- A robot's elbow axis ends its travel when one of two cast lugs meets a steel block. This part cushions that contact.
- The block is 58 mm long, 16 wide and 12 high, with 7 mm corner radii, and is screwed to a flat pad 26 mm wide. The cushion is glued to the block's sides.
- Either lug may arrive, one on each side. Its face comes up parallel to the block's flank, over the last 12 mm of the block's free end.
- Contact should begin 2° past the working range, where the lug's face is 13 mm from the block's centreline.
- Force at peak torque: 480 N m at 85 mm, about 5.6 kN. A full-speed crash is estimated at 79 J. The block's free end is meant to yield then, at about 11 kN, and to bend by some 4 mm; a bent block is renewed.
- The block's top must stay clear for two screw heads.
- 1,000 a year; greasy, dusty surroundings.

The lug's position at first contact settles the main size. Its face is then 13 mm from the centreline, and the block takes up 8, so each flank gets 5 mm of rubber. The total width of 26 mm also matches the pad.

A closed ring round the block serves both lugs and cannot be knocked off sideways. Its ends are only 2 mm thick, as they just hold the flanks together. The 10 mm outer corners leave only 4 mm of the lug's 12 at full thickness, which a crash trial must judge. The window repeats the block's outline, 58 × 16 mm with 7 mm corners.

The ring is 11 mm high. Set 1 mm above the pad, it ends flush with the block's top and leaves the screw heads free.

Nitrile resists grease. Even at 90 Shore A the rubber only softens the first touch: at peak torque, 5.6 kN on at most 12 × 11 mm is 42 MPa, about twice its modulus, and presses it nearly flat. To take 79 J within 5 mm it would have to push back with 15.8 kN on average. The block yields at 11 kN, so in a crash the steel bends and takes most of the energy. The section is constant, so a plain two-part press mould makes it.

The part in OpenSCAD (millimetres):

```openscad
// J3 buffer.

$fn = 96;

J3_STOP_LONG = 58;
STOP_WIDE = 16;
STOP_HIGH = 12;
STOP_BUFFER = 5;
STOP_CORNER = 10;
BUFFER_END = 2;
eps = 0.01;

module oblong(w, h, r, at = [0, 0]) {
    translate(at)
        offset(r = r)
            square([w - 2 * r, h - 2 * r], center = true);
}

module stop_outline(long) {
    oblong(long, STOP_WIDE, STOP_WIDE / 2 - 1, [long / 2, 0]);
}

long = J3_STOP_LONG;
thick = STOP_HIGH - 1;

difference() {
    linear_extrude(thick)
        oblong(long + 2 * BUFFER_END, STOP_WIDE + 2 * STOP_BUFFER, STOP_CORNER, [long / 2, 0]);
    translate([0, 0, -eps])
        linear_extrude(thick + 2 * eps)
            stop_outline(long);
}
```
